- Holds a robot's cable bundle still, just past its elbow joint, so that the plugs beyond feel no pull or twist.
- Sits in a steel band clamp, 40 mm inside diameter and 20 mm wide, closed by one M6 screw.
- From the clamp's axis, the bundle lies as follows: an 8 mm air hose in the middle, and four 8 mm cables at 10.5 mm radius, at 0, 72, 144 and 216°.
- The joint twists the bundle by up to 85° each way over the metre before the clamp.
- Clean, purged air at 15 to 35 °C, with no paint or solvent.
- The air hose must not be pinched shut.
- 80 a year.

The insert has to grip five round lines without cutting into them, so it is soft rubber. EPDM ages well in air, and no solvent reaches it here.

The disc is 42 mm across, so the 40 mm clamp squeezes it by 1 mm all round. The five holes are 8 mm, the lines' own size, and that squeeze gives the grip. It is 20 mm thick, so the whole width of the band bears on it.

The cables keep their places in the bundle, so none crosses another. That leaves 10.5 − 8 = 2.5 mm of rubber between hose and cable, and 6.5 mm outside the cables. The web spreads the pressure round the hose.

At 80 a year a mould isn't worthwhile. A water jet cuts the disc and its five holes from 20 mm sheet in one set-up; a laser would char rubber this thick. A knife slits it at fitting, to let the lines in sideways.

The part in CadQuery (millimetres):

```python
"""Elbow insert."""

from math import cos, radians, sin
import cadquery as cq


def polar(r, angle):
    return r * cos(radians(angle)), r * sin(radians(angle))


def ring(r, count, start=0):
    return [polar(r, start + 360 * k / count) for k in range(count)]


PURGE_HOSE_D = 8
POWER_D, TRUNK_D, SIGNAL_D, WIRE_D = (14, 10, 8), (10, 8), 6, 5  # cables: to motors 1 and 2, 3, and 4 to 6; to the two boards; to encoders and pump; earth and the wrist's encoders
LANES = ring(10.5, 5) + ring(25, 4, 20)  # of the harness, round the purge hose
ARM_SIZES = (*[POWER_D[2]] * 3, TRUNK_D[1], SIGNAL_D, WIRE_D, 0, POWER_D[1], SIGNAL_D)  # the cable in each lane along the arm, 0 for none; the first four pass through this insert
STRAP_D, STRAP_WIDTH = 40, 20
INSERT_SQUEEZE = 1

sizes = ARM_SIZES[:4]

result = cq.Workplane("XY").circle(STRAP_D / 2 + INSERT_SQUEEZE).extrude(STRAP_WIDTH)

# For the purge hose in the middle, and the cable in each lane of the harness.
for d, spot in zip((PURGE_HOSE_D, *sizes), [(0, 0), *LANES]):
    result = result.cut(cq.Workplane("XY").center(*spot).circle(d / 2).extrude(STRAP_WIDTH))
```
